- Connects the gear output of a robot arm's joint to the next link.
- Datum: the joint's axis and the outer end face of the output bearing's inner ring (bore 60 mm). Positive is outward.
- Gear side: a carrier with eight M5 threads on a 46 mm circle, its face at -2.25 mm. It must be drawn up so that the bearing ring is clamped.
- A tube nose 22 mm across stands out of the carrier to +5; leads pass through it.
- A fixed lip seal for a 70 mm shaft occupies +0.3 to +5.3. A fixed ring round it ends at +6.
- Link side: a socket with its mouth at +9.2, 11 mm deep, 90 mm bore, narrowing to 87 at 6.5 mm depth. Twelve radial M3 x 12 screws enter 4.2 mm from the mouth, their heads on a 103 mm circle. A 3 mm slot for a pin, midway between two screws and 4.8 mm deep from the mouth, sets the turn.
- Load: 202 N m of torque or tilt.
- Wet grit must stay out.
- 36 a year.

Everything here is concentric, so the flange is turned from 7075-T6 in one piece and then drilled.

A 2 mm pilot centres it in the bearing. Beyond it the face rests on the inner ring only, because the carrier stays 0.25 mm away; the eight M5 x 20 screws therefore clamp the ring. To hold 202 N m by friction at a radius of 32 mm, each needs 202 / (0.15 x 8 x 0.032) = 5.3 kN.

The 70 mm neck is hard anodised for the seal's lip, and a small cone leads the lip on. The flange widens to 90 mm only at +6.3, clear of the fixed ring.

The spigot has a pressed pin and twelve M3 threads, which see 202 / (12 x 0.045) = 374 N each in torque and up to twice that in tilt. Its O-ring sits on a smaller 87 mm nose, so it never drags over the socket's screw holes.

A 70 mm well gives the leads room and leaves a 10 mm wall for the threads. The 24 mm hole clears the nose.

The model, in FreeCAD:

```python
"""Large output flange. z runs outward along the joint's axis; the brief's datum, the outer end face of the bearing's inner ring, lies at z = 59."""

import FreeCAD as App
import Part
from FreeCAD import Vector

COVER_T = 1.5


class LARGE:
    """Sizes of the joint that serves as base, shoulder and elbow."""
    port_d, socket_d, socket_l, port_screw_z = 106, 90, 11, 4.2
    nose_d, nose_z, port_seal, port_seal_z = 87, 6.5, (84.5, 1.5), 9
    clamp_end, reach = 65, 68.2  # reach: where the next port's face lies
    roller_bore, roller_z = 60, (46, 59)
    neck_d, well_d, well_z, well_cone, flange_way = 70, 70, 67, 6, 24
    flange_screws = (5, 20, 8, 46)
    port_screws = (3, 12, 12, port_d - 2 * COVER_T)


FIT = 0.04
PORT_PIN, PORT_PIN_OUT, PORT_PIN_Z, PORT_PIN_ANGLE = (3, 6), 2, 2.8, 270
GROOVE_W = {1.5: 2, 2: 2.65}  # by an O-ring's cord
ROUND_FACE_SUNK = 0.15  # keeps a countersunk head's rim under a round face
PITCH = {2.5: 0.45, 3: 0.5, 4: 0.7, 5: 0.8, 6: 1, 8: 1.25, 10: 1.5, 12: 1.75, 16: 2}
CLEARANCE = {2.5: 2.9, 3: 3.4, 4: 4.5, 5: 5.5, 6: 6.6, 8: 9, 10: 11}
Z = Vector(0, 0, 1)


def revolved(points):
    """Revolves a closed profile of (radius, z) about the z axis."""
    corners = [Vector(x, 0, z) for x, z in points]
    return Part.Face(Part.makePolygon(corners + corners[:1])).revolve(Vector(), Z, 360)


def drill(places, d, depth, pitch=0, blind=False):
    """Tools for equal holes. Each place lies on the face, with its z pointing out of it."""
    r, core = d / 2, (d - pitch) / 2
    points = [(0, 0), (r, 0), (r, -depth)]
    if blind:
        drill_depth = depth + 3 * pitch
        if pitch:
            points += [(core, -depth), (core, -drill_depth)]
        points.append((0, -drill_depth - 0.6 * core))
    else:
        points.append((0, -depth))
    tool = revolved(points)
    return [tool.transformed(place.toMatrix()) for place in places]


def bolt_circle(d, count, z, start=0):
    return [App.Placement(Vector(), App.Rotation(Z, start + 360 * k / count))
            * App.Placement(Vector(d / 2, 0, z), App.Rotation()) for k in range(count)]


def spokes(d, count, z, start=0):
    outward = App.Rotation(Vector(0, 1, 0), 90)
    return [place * App.Placement(Vector(), outward) for place in bolt_circle(d, count, z, start)]


def outline(points):
    """The corners of a profile through points (x, y); a third number chamfers that corner."""
    corners = []
    for i, (x, y, *size) in enumerate(points):
        corner = Vector(x, y, 0)
        if not size:
            corners.append(corner)
            continue
        for near in (points[i - 1], points[(i + 1) % len(points)]):
            along = Vector(near[0], near[1], 0) - corner
            corners.append(corner + along * (size[0] / along.Length))
    return [(p.x, p.y) for p in corners]


def turn(profile):
    """Revolves a profile of (diameter, z)."""
    return revolved(outline([(d / 2, *rest) for d, *rest in profile]))


def spigot_holes(j, face):
    thread, length, count, d = j.port_screws
    engaged = length + ROUND_FACE_SUNK - (d - j.socket_d) / 2
    screws = spokes(j.socket_d, count, face + j.port_screw_z, 180 / count * (count % 4 == 0))
    pin = spokes(j.socket_d, 1, face + PORT_PIN_Z, PORT_PIN_ANGLE)
    return [*drill(screws, thread, round(engaged + 1.6 * PITCH[thread], 1), PITCH[thread], blind=True),
            *drill(pin, PORT_PIN[0], PORT_PIN[1] - PORT_PIN_OUT + 0.5, blind=True)]


def groove(seal, middle):
    """From, to and root diameter of an O-ring's groove."""
    bore, cord = seal
    return middle - GROOVE_W[cord] / 2, middle + GROOVE_W[cord] / 2, bore


def grooved(d, z0, z1, root):
    return [(d, z0), (root, z0), (root, z1), (d, z1)]


def spigot(j, face):
    """From the spigot's step to its end; face is the mouth of the link's socket, or port. The O-ring lies on a smaller nose, so that it passes the socket's screw holes untouched."""
    step, nose = face + j.nose_z - 0.2, j.nose_d - FIT
    return [(j.socket_d - FIT, step, 0.2), (nose, step), *grooved(nose, *groove(j.port_seal, face + j.port_seal_z)), (nose, face + j.socket_l, 0.3), (j.well_d, face + j.socket_l)]


def output_hub(j):
    """The part of an output that clamps the bearing's inner ring; a cone leads the seal's lip on to its hard-anodised neck."""
    z = j.roller_z[1]
    return [(j.flange_way, z - 2), (j.roller_bore - FIT, z - 2, 0.3), (j.roller_bore - FIT, z), (j.neck_d - 2, z), (j.neck_d, z + 1.5), (j.neck_d, j.clamp_end + 0.3)]


def output_flange_profile(j):
    return [*output_hub(j), (j.socket_d - FIT, j.clamp_end + 0.3), *spigot(j, j.reach), (j.well_d, j.well_z, j.well_cone), (j.flange_way, j.well_z)]


def flange_screw_holes(j):
    thread, length, count, d = j.flange_screws
    return drill(bolt_circle(d, count, j.well_z, 180 / count), CLEARANCE[thread], j.well_z - j.roller_z[1] + 2)


j = LARGE

flange = turn(output_flange_profile(j))
flange = flange.cut([*flange_screw_holes(j), *spigot_holes(j, j.reach)])

result = flange
Part.show(result)
```
